This part joins a steel rear arm to the welded aluminium frame of a small aircraft. Two per aircraft, 6 a year.

Datum: the centre of its open mouth. Its axis points outboard and rises by 10°.

- The arm sits in two square blocks, 63.2 mm across and 24 long, centred 14 and 136 mm inside the mouth. Epoxy bonds them in.
- Each block has an 8.2 mm cross hole, running fore and aft. The inner one takes an M8 bolt through everything; epoxy goes in at the outer one.
- Frame posts of 76.2 × 50.8 mm box tube, the wide side along the axis, are welded on below and above, 74 mm inside the mouth.
- A 25.4 mm square brace is welded to the front face, 103 mm inside.

The arm's end lifts with up to 1.8 kN, 973 mm outboard and 270 mm aft of the mouth.

The arm's pull reaches the stub as a couple between the blocks: 1.8 kN × 0.99 m / 0.122 m is about 15 kN on each, and the outer one takes the lift as well. The frame is welded 6061, so the stub is a sawn length of 6061 box tube.

The section follows from its neighbours. It is 76.2 mm square outside. The posts are 50.8 mm across it, which leaves 12.7 mm in front and behind for their welds. A 6.35 mm wall leaves 63.5 mm inside, which gives the 63.2 mm blocks 0.15 mm of epoxy on each side. That is true of the nominal tube only: extruded tube varies by more, and the welds draw its walls in. So each stub is measured inside after welding, and its blocks are milled to 0.3 mm less.

The tube is 160 mm long. That covers the inner block, which ends at 148, and places the post welds between the two blocks. From the middle of the outer block to the edge of the weld there are only about 22 mm, so the tube itself bends little: 16 kN × 22 mm is 0.35 kN m, under 10 MPa.

Both ends are cut square. The 8.2 mm holes go through the front and rear faces, at mid-height, where lifting causes hardly any bending stress.

The model, in build123d:

```python
"""Rear stub, drawn from the centre of its inner end: x runs out along the axis to the mouth, at 160, and y points down."""

import functools
import math
from collections import namedtuple
from build123d import *

SKIN = 1
BOND = 0.2
LINER = SKIN + BOND  # depth of the panels that lap inside the others
TAIL_Y = 825
COLLAR_DEPTH = 38
FRONT_ROOT = Vector(472, -400, 352)
FRONT_SPLAY = 34
FRONT_DROOP = 45
REAR_ROOT = Vector(574, 450, 1208)
REAR_RISE = 10
BEAM, STUB, POST, STRUT = (76.2, 50.8, 3.175), (76.2, 76.2, 6.35), (50.8, 50.8, 1.6), (25.4, 25.4, 2.381)  # box tubes
SIDE_POST, RISER, CROSS_BEAM = (*BEAM[:2], 4.763), (*POST[:2], 4.763), (*STUB[:2], 9.525)  # the same with thicker walls
UPPER_POST, ROOF_BOW = (*BEAM[:2], 2.381), (*BEAM[:2], 1.6)  # and with thinner ones
LIGHTENING = {  # rows of holes clear of the seams: first station, count, diameter in the flat faces, and between them in the other two
    "floor beam": (160, 5, 50, 25), "bilge post": (81, 3, 44, 25), "side post": (265, 4, 44, 25), "upper post": (105, 4, 44, 25), "roof bow": (110, 7, 44, 0),
    "cross beam": (143, 5, 40, 40)}
LIGHTENING_PITCH = 70
FLOOR_Z, RAIL_X, RAIL_FRONT, RAIL_REAR = 258, 235, -400, 725
RING_FOOT_X, RING_X, RING_BILGE_Z, RING_TOP_X, RING_TOP_Z = 300, 470, 470, 320, 1620
FRONT_STUB_L, REAR_STUB_L = 190, 160
SOCKET_AT = (14, 136)
NOSE_RAIL_L, NOSE_RAIL_RISE, FOOTBOARD, FOOTBOARD_T, FOOTBOARD_PITCH = 320, 22, (500, 315), 9, 240
STRUT_X, STRUT_Z = 448, (670, 1090)
BRACE_X = 435  # between the packs and the skin
CABLE_HOLE, CABLE_LANE_X, VENT = 40, 203, 5
PLATE = 3.04
FOOT_Y = 690
TRAY_BOLT_Y = (-262, 220)
STEP_BOLT_Y = (525, 645)
GATE = (50.8, 50.8, 2.381)
GATE_Z = 1027
GATE_END = 462
GATE_MITRE = 30
GATE_PIN = (10, 70)
LOCK_X = 444
LOCK_PIN = 10
SHOULDER_X = 70
MAST_Y = 75
Bore = namedtuple("Bore", "at along d depth tap pitch", defaults=(0, 0))  # tap: the length of a thread of diameter d, coarse unless it has a pitch
Member = namedtuple("Member", "place length section mitres bevels holes")
PITCH = {3: 0.5, 4: 0.7, 5: 0.8, 6: 1, 8: 1.25, 10: 1.5}
X, Y, Z = Vector(1, 0, 0), Vector(0, 1, 0), Vector(0, 0, 1)
SIDES = (1, -1)


def sin(degrees):
    return math.sin(math.radians(degrees))


def cos(degrees):
    return math.cos(math.radians(degrees))


def tan(degrees):
    return math.tan(math.radians(degrees))


def polar(radius, angle, z=0):
    return Vector(radius * cos(angle), radius * sin(angle), z)


def sided(v, side):
    return Vector(v.X * side, v.Y, v.Z)


def point(place, *p):
    return (place * Location(Vector(*p))).position


def way(place, *d):
    return point(place, *d) - place.position


def facing(at, z_dir, x_dir=None):
    return Plane(origin=at, x_dir=x_dir, z_dir=z_dir).location


def drill(holes):
    """Cuts holes in the piece that is being built; a tapped one goes on at its core size."""
    tools = []
    for h in holes:
        axis = Plane(origin=h.at, z_dir=h.along)
        tool = Solid.make_cylinder(h.d / 2, h.tap or h.depth, axis)
        tools.append(tool + Solid.make_cylinder(round(h.d - (h.pitch or PITCH[h.d]), 1) / 2, h.depth, axis) if 0 < h.tap < h.depth else tool)
    if tools:
        add(tools, mode=Mode.SUBTRACT)


FRONT_WAY = Vector(cos(FRONT_SPLAY), -sin(FRONT_SPLAY) * cos(FRONT_DROOP), -sin(FRONT_SPLAY) * sin(FRONT_DROOP))
REAR_WAY = Vector(cos(REAR_RISE), 0, sin(REAR_RISE))
ROOTS = {"front": (FRONT_ROOT, FRONT_WAY), "rear": (REAR_ROOT, REAR_WAY)}
DOOR_FRAME_Y = TAIL_Y - LINER - PLATE


def stub_end(end, side):
    """The mouth of an arm's socket; z points out along the arm."""
    root, out = (sided(v, side) for v in ROOTS[end])
    return facing(root - out * COLLAR_DEPTH, out, Z.cross(out))


def socket_places(end, side):
    """The two blocks that carry an arm: z along the arm, x along the cross bolt."""
    mouth = stub_end(end, side)
    out = way(mouth, Z)
    return [facing(mouth.position - out * back, out, X.cross(out)) for back in SOCKET_AT]


RING_Y, RAIL_Z = REAR_ROOT.Y, FLOOR_Z - BEAM[0] / 2
RING_FACES = (RING_Y - BEAM[1] / 2, RING_Y + BEAM[1] / 2)
RAIL_UNDER = FLOOR_Z - BEAM[0]
BOW = FRONT_ROOT - FRONT_WAY * (COLLAR_DEPTH + FRONT_STUB_L)
BOW_FACE = X.cross(FRONT_WAY).normalized()  # looks back and down
ROOF_BEAM_Z = RING_TOP_Z - (BEAM[0] + POST[0]) / 2
NOSE_RAIL = Pos(0, RAIL_FRONT, FLOOR_Z - BEAM[2]) * Rot(-NOSE_RAIL_RISE, 0, 0) * Pos(0, 0, -STRUT[0] / 2)
NOSE_RAIL_X = RAIL_X - (BEAM[1] - STRUT[1]) / 2 + BEAM[2]  # laps inside the keel rail's wall
FOOTBOARD_PLACE = NOSE_RAIL * Pos(0, FOOTBOARD[1] / 2 - NOSE_RAIL_L, STRUT[0] / 2)
FOOTBOARD_HOLES = [Bore((a * NOSE_RAIL_X, b * FOOTBOARD_PITCH / 2, 0), Z, 5.2, FOOTBOARD_T + 3) for a in SIDES for b in SIDES]
GATE_Y, GATE_TOP, GATE_UNDER = RING_FACES[1] + GATE[0] / 2, GATE_Z + GATE[1] / 2, GATE_Z - GATE[1] / 2


def lightening_holes(section, first, count, flat_d, other_d):
    w, h, _ = section
    stations = [first + k * LIGHTENING_PITCH for k in range(count)]
    return [*(Bore((x, 0, h / 2), -Z, flat_d, h + 2) for x in stations),
            *(Bore((x - LIGHTENING_PITCH / 2, w / 2, 0), -Y, other_d, w + 10) for x in stations[1:] if other_d)]


def member(start, end, flat, section, cuts=(None, None), holes=(), lightened=None):
    """A box tube from start to end with two faces square to flat; cuts: the normals of its end faces. A tube without holes has a vent for welding."""
    start, end = Vector(start), Vector(end)
    place, length = facing(start, flat, end - start), (end - start).length
    back = place.inverse()
    normals = [way(back, n or end - start) for n in cuts]
    own = [Bore(point(back, h.at), way(back, h.along), h.d, h.depth) for h in holes] + (lightening_holes(section, *lightened) if lightened else [])
    mitres, bevels = ([math.degrees(math.atan(-n.dot(across) / n.X)) for n in normals] for across in (Y, Z))
    return Member(place, length, section, mitres, bevels, own or [Bore((length / 2, 0, section[1] / 2), -Z, VENT, 8)])


def mitre(a, b, c):
    return (b - a).normalized() + (c - b).normalized()


def side_brace(side):
    """From the rear stub down to the front one, at the slope of the bow: it holds the ring up against the pull of the shoulder straps."""
    top = Vector(side * BRACE_X, RING_Y - STUB[1] / 2, REAR_ROOT.Z - (REAR_ROOT.X - BRACE_X) * tan(REAR_RISE))
    rising, stub_back = X.cross(BOW_FACE), sided(FRONT_WAY.cross(BOW_FACE), side)
    length = ((top - sided(BOW, side)).dot(stub_back) - STUB[0] / 2) / rising.dot(stub_back)
    return member(top - rising * length, top, X * side, STRUT, (stub_back, Y))


@functools.cache
def members(side=1):
    foot, bilge, top = (Vector(side * x, RING_Y, z) for x, z in ((RING_FOOT_X, RAIL_Z), (RING_X, RING_BILGE_Z), (RING_TOP_X, RING_TOP_Z)))
    rear, front, bow = stub_end("rear", side), stub_end("front", side), sided(BOW, side)
    stub_up = Vector(-side * sin(REAR_RISE), 0, cos(REAR_RISE))
    on_axis = Vector(side * RING_X, RING_Y, REAR_ROOT.Z - (REAR_ROOT.X - RING_X) * tan(REAR_RISE))
    under_stub = on_axis - Z * (STUB[0] / 2 / cos(REAR_RISE))
    over_stub = under_stub + stub_up * STUB[0]
    at_foot, at_bilge, at_top = mitre(sided(foot, 0), foot, bilge), mitre(foot, bilge, under_stub), mitre(over_stub, top, sided(top, 0))
    at_bow = mitre(sided(bow, 0), bow, front.position)
    bow_under = BOW_FACE.cross(X)
    riser = Vector(side * RAIL_X, BOW.Y, BOW.Z) + bow_under * STUB[0] / 2
    x, flat = side * RAIL_X, Y * side
    cross_bolts = {end: [Bore(point(p, 40, 0, 0), -way(p, X), 8.2, 84) for p in socket_places(end, side)] for end in ROOTS}
    tray_bolts, step_bolts = ([hole for y in ys for hole in (Bore((x, y, FLOOR_Z), -Z, 9, 10), Bore((x, y, RAIL_UNDER), Z, 16, 12))] for ys in (TRAY_BOLT_Y, STEP_BOLT_Y))
    cable_holes = [Bore(Vector(s * CABLE_LANE_X, BOW.Y, BOW.Z) + BOW_FACE * 40, -BOW_FACE, CABLE_HOLE, 25) for s in SIDES]
    mast_holes = [Bore((0, MAST_Y, ROOF_BEAM_Z + 27), -Z, 32, 66), Bore((27, MAST_Y, ROOF_BEAM_Z), -X, 6.2, 58)]
    board_screws = [Bore(point(FOOTBOARD_PLACE, h.at), way(NOSE_RAIL, -Z), 4.1, 8) for h in FOOTBOARD_HOLES if h.at[0] * side > 0]
    gate_holes = [Bore((-RING_X, GATE_Y, GATE_TOP), -Z, GATE_PIN[0] + 0.1, GATE[1] + 5), Bore((LOCK_X, GATE_Y, GATE_UNDER), Z, LOCK_PIN + 0.5, 8),
                  *(hole for s in SIDES for hole in (Bore((s * SHOULDER_X, GATE_Y, GATE_TOP), -Z, 8.5, 8), Bore((s * SHOULDER_X, GATE_Y, GATE_UNDER), Z, 21, 12)))]
    return {
        "floor beam": member(sided(foot, -1), foot, flat, BEAM, (sided(at_foot, -1), at_foot), lightened=LIGHTENING["floor beam"]),
        "bilge post": member(foot, bilge, flat, BEAM, (at_foot, at_bilge), lightened=LIGHTENING["bilge post"]),
        "side post": member(bilge, under_stub, flat, SIDE_POST, (at_bilge, stub_up), lightened=LIGHTENING["side post"]),
        "rear stub": member(point(rear, 0, 0, -REAR_STUB_L), rear.position, flat, STUB, holes=cross_bolts["rear"]),
        "upper post": member(over_stub, top, flat, UPPER_POST, (stub_up, at_top), lightened=LIGHTENING["upper post"]),
        "roof bow": member(sided(top, -1), top, flat, ROOF_BOW, (sided(at_top, -1), at_top), lightened=LIGHTENING["roof bow"]),
        "roof beam": member((0, MAST_Y - 35, ROOF_BEAM_Z), (0, RING_FACES[1], ROOF_BEAM_Z), X, POST, holes=mast_holes),
        "cross beam": member(sided(bow, -1), bow, BOW_FACE * side, CROSS_BEAM, (sided(at_bow, -1), at_bow), cable_holes, LIGHTENING["cross beam"]),
        "front stub": member(bow, front.position, BOW_FACE * side, STUB, (at_bow, None), cross_bolts["front"]),
        "left side brace": side_brace(1),
        "right side brace": side_brace(-1),
        "riser": member((x, riser.Y, FLOOR_Z), riser, X, RISER, (None, bow_under)),
        "keel rail": member((x, RAIL_FRONT, RAIL_Z), (x, RING_FACES[0], RAIL_Z), X, BEAM, holes=tray_bolts),
        "tail rail": member((x, RING_FACES[1], RAIL_Z), (x, RAIL_REAR, RAIL_Z), X, BEAM, holes=[*step_bolts, Bore((x, FOOT_Y, RAIL_UNDER), Z, 32, BEAM[0] + 4)]),
        "nose rail": member(*(point(NOSE_RAIL, side * NOSE_RAIL_X, y, 0) for y in (100, -NOSE_RAIL_L)), X, STRUT, holes=board_screws),
        "door strut": member((side * STRUT_X, RING_FACES[1], 0), (side * STRUT_X, DOOR_FRAME_Y, 0), X, STRUT),
        "hinge post": member(*((-STRUT_X, DOOR_FRAME_Y - STRUT[0] / 2, z + s * STRUT[0] / 2) for z, s in zip(STRUT_Z, SIDES)), X, STRUT),
        "harness beam": member((-RING_X - GATE[0] / 2 * tan(GATE_MITRE), GATE_Y, GATE_Z), (GATE_END, GATE_Y, GATE_Z), Z, GATE, (polar(1, GATE_MITRE), None), gate_holes),
    }


name = "rear stub"

m = members()[name]
w, h, wall = m.section
with BuildPart() as tube:
    with BuildSketch(Plane.YZ.offset(-w)):
        Rectangle(w, h)
        Rectangle(w - 2 * wall, h - 2 * wall, mode=Mode.SUBTRACT)
    extrude(amount=m.length + 2 * w)
    for x, across, up, keep in zip((0, m.length), m.mitres, m.bevels, (Keep.TOP, Keep.BOTTOM)):
        split(bisect_by=Plane((x, 0, 0), z_dir=(1, -tan(across), -tan(up))), keep=keep)
    drill(m.holes)

result = tube.part
```
